This manifold hangs under a service window in our wafer aligner's base, joins a vacuum valve to its fittings and carries the window's cover. Millimetres from the chuck's axis, x right, y rear; heights from the base's top.

- Base: underside at -19; M4 threads at (-38,-73) and (-38,-121); window x -32 to 11.5, y -132 to -61.
- Valve, lifted out upward: foot at -26, x -14.5 to 0.5; 2 mm ports at x -7, y -121 (vent), -110 (chuck), -99 (supply); M2.5 screws at (-12,-115.5) and (-2,-104.5); plug below it, y -84 to -76.
- M5 fittings, 4 mm studs: one under each port, and the chuck's hose to the right at y -110, height -33.
- Cover: underside at -6; M2.5 screws at (-23,-72.8) and (-23,-120.2).
- Neighbours: sensor from y -64.5 rearward, circuit board from x -55 leftward.

Suction is 60 kPa; clean air. 150 a year.

Each valve port continues straight down to its own fitting: a 2 mm hole, a 2.5 gallery, then an M5 thread. Only the chuck's outlet crosses a gallery, the middle one, so no drilled passage needs a plug. The fitting under that gallery sees the chuck's vacuum directly.

The block is 18 high. This places the outlet's thread, which reaches down to -35.5, above the lower threads, which end at -38.5.

The valve stands on top with its screws upright, so a key reaches them through the window. The block ends at y -92, 8 in front of the valve's plug.

A wall beside the valve, 1.5 away from it, rises through the window to -6 and takes the cover's screws. A 6 mm foot reaches under the base for the two M4 screws.

At 150 a year, all this is milled from one piece of 6061 and anodised. Valve seat, wall and foot are cut from the same side.

The part in FreeCAD (millimetres):

```python
"""Manifold. A block under the window, on which the valve stands with its screws upright; the wall beside it carries the cover"""

import FreeCAD as App
import Part
from FreeCAD import Vector

RAIL_THREAD, NUT_THREAD = 6.35, 10  # 1/4-20 UNC; M10 fine
PITCH = {2.5: 0.45, 3: 0.5, 4: 0.7, 5: 0.8, RAIL_THREAD: 1.27, NUT_THREAD: 0.75}
CLEAR = {2.5: 2.9, 3: 3.4, 4: 4.5, RAIL_THREAD: 6.8}
TAP_DEPTH = {2.5: 6, 3: 7.5, 4: 7.5, 5: 5.5}  # blind holes
BASE_T = 19
WINDOW_AT = (-8.5, -96.5)
GALLERY_D = 2.5
COVER_SCREW_X, COVER_SCREW_PITCH = -23, 47.4
COVER_T = 6
COVER_SCREWS = [(COVER_SCREW_X, WINDOW_AT[1] + side * COVER_SCREW_PITCH / 2) for side in (1, -1)]
MANIFOLD_FACE, MANIFOLD_FRONT, MANIFOLD_STEP, MANIFOLD_REAR, MANIFOLD_Z = 1, -128, -92, -66, -44
WALL_W, FOOT_W, FOOT_T = 14, 14, 6
WALL_LEFT, WALL_RIGHT, FOOT_Z = COVER_SCREW_X - WALL_W / 2, COVER_SCREW_X + WALL_W / 2, -BASE_T - FOOT_T
MANIFOLD_SCREWS = [(-38, -73), (-38, -121)]
VALVE_X = -7
VALVE_Y = -110
VALVE_Z = -26
VALVE_PITCH = 11
VALVE_PORT_D = 2
VALVE_PORTS = [-VALVE_PITCH, 0, VALVE_PITCH]  # vent, chuck, supply
GALLERIES, GALLERY_L = [(VALVE_X, VALVE_Y + y) for y in VALVE_PORTS], 14
VALVE_SCREWS = [(-5, -5.5), (5, 5.5)]
OUTLET_Z = -33
UP, DOWN, ALONG_X = Vector(0, 0, 1), Vector(0, 0, -1), Vector(-1, 0, 0)
VALVE_SEAT = Vector(VALVE_X, VALVE_Y, VALVE_Z)


def bored(d, depth, at, way=DOWN):
    return [Part.makeCylinder(d / 2, depth, at, way)]


def drilled(d, depth, at, way=DOWN):
    tip = Part.makeCone(d / 2, 0, 0.3 * d, at + way * depth, way)
    return bored(d, depth, at, way) + [tip]


def tapped(d, at, way=DOWN):
    return drilled(d - PITCH[d], TAP_DEPTH[d] + 3 * PITCH[d], at, way) + bored(d, TAP_DEPTH[d], at, way)


def on_level(points, z):
    return [Vector(p[0], p[1], z) for p in points]


def span(x0, x1, y0, y1, z0, z1):
    """A box between its faces."""
    return Part.makeBox(x1 - x0, y1 - y0, z1 - z0, Vector(x0, y0, z0))


manifold = span(WALL_LEFT, MANIFOLD_FACE, MANIFOLD_FRONT, MANIFOLD_STEP, MANIFOLD_Z, VALVE_Z).multiFuse([
    span(WALL_LEFT, WALL_RIGHT, MANIFOLD_FRONT, MANIFOLD_STEP, VALVE_Z, FOOT_Z),
    # wall and foot
    span(WALL_LEFT, WALL_RIGHT, MANIFOLD_FRONT, MANIFOLD_REAR, FOOT_Z, -COVER_T),
    span(WALL_LEFT - FOOT_W, WALL_LEFT, MANIFOLD_FRONT, MANIFOLD_REAR, FOOT_Z, -BASE_T),
]).removeSplitter()

holes = []
for at in on_level(MANIFOLD_SCREWS, -BASE_T):
    holes += bored(CLEAR[4], FOOT_T, at)
for at in on_level(GALLERIES, MANIFOLD_Z):
    holes += drilled(GALLERY_D, GALLERY_L, at, UP)
    holes += tapped(5, at, UP)
holes += tapped(5, Vector(MANIFOLD_FACE, VALVE_Y, OUTLET_Z), ALONG_X)
for y in VALVE_PORTS:
    holes += bored(VALVE_PORT_D, VALVE_Z - MANIFOLD_Z, VALVE_SEAT + Vector(0, y, 0))
for x, y in VALVE_SCREWS:
    holes += tapped(2.5, VALVE_SEAT + Vector(x, y, 0))
for at in on_level(COVER_SCREWS, -COVER_T):
    holes += tapped(2.5, at)

for hole in holes:
    manifold = manifold.cut(hole)

result = manifold.removeSplitter()
Part.show(result)
```
